A box column, 210 x 195 mm outside, holds our bandsaw's two wheels apart. This part is its front half. x = 0 runs through the wheel axles, 1,277 mm apart; y = 0 is the column's front and z = 0 the floor.

The column spans x = -474 to -264 and z = 47 to 2,066. The rear half, with 4 mm walls, meets yours at y = 80. It has a hatch 150 mm wide from z = 740 to 1,180.

The switch plate sits on the front, centred on x = -369, z = 1,183, with four M5 screws at 114 x 206 mm. Its gasket leaves 100 x 190 mm clear for the buttons' rear ends. Inside, two bars for the starter run from side to side at y = 57 to 63, z = 765 and 1,155.

The band pulls the wheels together with up to 7 kN. Yearly need: 500.

The band's pull acts 369 mm from the column's middle and bends it with 7 kN x 0.369 m = 2.6 kN·m. In 4 mm sheet, the section where switch opening and hatch overlap keeps about 190,000 mm³ of section modulus, so bending gives 14 MPa. Stiffness counts for more: the full box lets the wheels approach by about 0.3 mm.

The part is a channel of S235, laser-cut and folded with 6 mm inner radii. A complete box couldn't be folded, as it would trap the brake's punch, so two channels are butt-welded. The 80 mm legs reach past the starter's bars, which can be welded in while the channel is still open.

The opening for the buttons matches the gasket's 100 x 190 mm. It lies in the middle of the front, where bending stress is lowest. The 4 mm wall gives the M5 screws five turns of thread, so they need no nuts inside.

CAD program (FreeCAD, mm):

```python
"""Column. The front channel."""

import FreeCAD as App
import Part
from FreeCAD import Vector

BASE_H = 47
COLUMN_X, COLUMN_T, COLUMN_R, HEIGHT = (-474, -264), 4, 10, 2066
COLUMN_SEAM = 80  # where its two channels are butt-welded and ground flush
COLUMN_MID = sum(COLUMN_X) / 2
INNER = COLUMN_X[1]
PANEL_Z = 1183
PANEL_SCREWS = (114, 206)
PANEL_WAY = (100, 190)
BACK = Vector(0, 1, 0)


def corners(size, centre=(0, 0)):
    return [(centre[0] + i * size[0] / 2, centre[1] + j * size[1] / 2) for i, j in ((-1, -1), (1, -1), (1, 1), (-1, 1))]


def block(inset, r):
    """The column's full block, set in from its front and sides, with its two front uprights rounded."""
    box = Part.makeBox(
        INNER - left - 2 * inset, COLUMN_SEAM - inset, HEIGHT - BASE_H,
        Vector(left + inset, inset, BASE_H),
    )
    bends = [e for e in box.Edges if e.BoundBox.ZLength > 1 and e.CenterOfMass.y < inset + 0.01]
    return box.makeFillet(r, bends)


left = COLUMN_X[0]
column = block(0, COLUMN_R).cut(block(COLUMN_T, COLUMN_R - COLUMN_T))

# behind the buttons
x, z = corners(PANEL_WAY, (COLUMN_MID, PANEL_Z))[0]
way = Part.makeBox(PANEL_WAY[0], COLUMN_T, PANEL_WAY[1], Vector(x, 0, z))
way = way.makeFillet(10, [e for e in way.Edges if e.BoundBox.YLength > 1])
column = column.cut(way)

for x, z in corners(PANEL_SCREWS, (COLUMN_MID, PANEL_Z)):
    column = column.cut(Part.makeCylinder(5 / 2, COLUMN_T, Vector(x, 0, z), BACK))

result = column.removeSplitter()
Part.show(result)
```
